Holds the pilot's camera at a drone's nose, and fills the gap in the body cover through which it reaches out.

Datum: floor level on the centre line, at the body's front edge; x forward.
- Camera: 26 mm long, 28 wide, 26 high, 24 g, with an M3 thread in the middle of each side. Centre at x = 31, z = 31 mm. Its lens reaches 17 mm further forward, and its plug needs 15 mm behind.
- Floor: two M3 screws from below at x = -10, y = ±11 mm.
- A foam gasket, 3 mm wide, runs along the floor's edge. It has to be pressed to 2.1 mm here as well.
- Cover gap: 38.4 mm wide, with foam between. A plate lies 48 mm above the floor.
- The camera cable enters the bay through a rubber grommet, 9.5 mm across and 2.5 mm long, which is pressed into this part from the front and keeps rain out.
- A sideways knock of 20 N at the lens. Rain, sun, -20 to 40 °C.
- 40 a year.

One printed piece does the work of a bracket and a plug. Its rear is a solid post 34 mm wide and 47.5 mm high that fills the gap in the cover and leaves 2.2 mm for foam at each side. The foot is stepped up by 2.1 mm at the front, so it presses the gasket just as far as asked.

Two 2.85 mm cheeks run forward with the camera between them, under a 2 mm hood against rain. They leave 18 mm behind the camera for its plug, and a 9 mm bore takes the cable through the post. The hood ends 2 mm short of the camera's front, so it shelters the plug but not the lens. Two blind holes under the post take threaded inserts.

ASA stands sun and frost. It is printed on its back, cheeks upward, so a sideways knock bends the cheeks across the layers. 20 N at 61 mm gives 15 MPa, counted without the help of the hood. That is acceptable, but it is the part's weak direction.

The cheeks are 28.3 mm apart, 0.3 mm more than the camera's width. At 28 mm, a print that comes out slightly tight would not take it. The play is taken from the cheeks, since the post's 34 mm is set by the gap in the cover. Cheeks of 3 mm would bring the knock down only to 14 MPa.

The part in CadQuery (millimetres):

```python
"""Camera bracket. A post that fills the cover's notch and bears on the gasket, with two cheeks and a hood. Origin on the floor under its back."""

import cadquery as cq

CLEAR = {2: 2.4, 3: 3.4, 4: 4.5}
INSERT_D = 4
INSERT_HOLE = 8
BODY_Z = 368
PLATE_T = 2.5
FLOOR_Z = BODY_Z + PLATE_T
NOSE_X = 142
BODY_R = 8
GASKET_T = 3
GASKET_SQUEEZE = 0.9


def both(x, y):
    """A place and its mirror image across the centre line."""
    return [(x, -y), (x, y)]


CAMERA_X = 173
CAMERA_Z = 401.5
CAMERA_SIZE = (26, 28, 26)
CAMERA_PLAY = 0.3  # between the cheeks, for a print that comes out tight
NOSE_BACK, NOSE_POST, NOSE_W, NOSE_H, NOSE_HOOD_T, NOSE_CHEEK_Z, NOSE_REACH = 126, 12.5, 34, 47.5, 2, 18, 58
NOSE_SCREWS = both(132, 11)
NOSE_WAY_D = 9

eye_z, front, rim = CAMERA_Z - FLOOR_Z, NOSE_X - NOSE_BACK, GASKET_T - GASKET_SQUEEZE

bracket = (
    cq.Workplane("XZ")
    .polyline([(0, 0), (NOSE_POST, 0), (NOSE_POST, rim), (front, rim), (front, NOSE_CHEEK_Z), (NOSE_REACH, NOSE_CHEEK_Z), (NOSE_REACH, NOSE_H), (0, NOSE_H)])
    .close()
    .extrude(NOSE_W / 2, both=True)
    .edges("|Y").edges(">X").edges("<Z")
    .fillet(BODY_R)
)

pocket = (
    cq.Workplane("XY")
    .box(NOSE_REACH, CAMERA_SIZE[1] + CAMERA_PLAY, NOSE_H - NOSE_HOOD_T, centered=(False, True, False))
    .translate((front, 0, 0))
)
way = cq.Workplane("YZ").center(0, eye_z).circle(NOSE_WAY_D / 2).extrude(front)
camera_screws = (
    cq.Workplane("XZ")
    .center(CAMERA_X - NOSE_BACK, eye_z)
    .circle(CLEAR[3] / 2)
    .extrude(NOSE_W / 2, both=True)
)
inserts = (
    cq.Workplane("XY")
    .pushPoints([(x - NOSE_BACK, y) for x, y in NOSE_SCREWS])
    .circle(INSERT_D / 2)
    .extrude(INSERT_HOLE)
)

result = bracket.cut(pocket).cut(way).cut(camera_screws).cut(inserts)
```
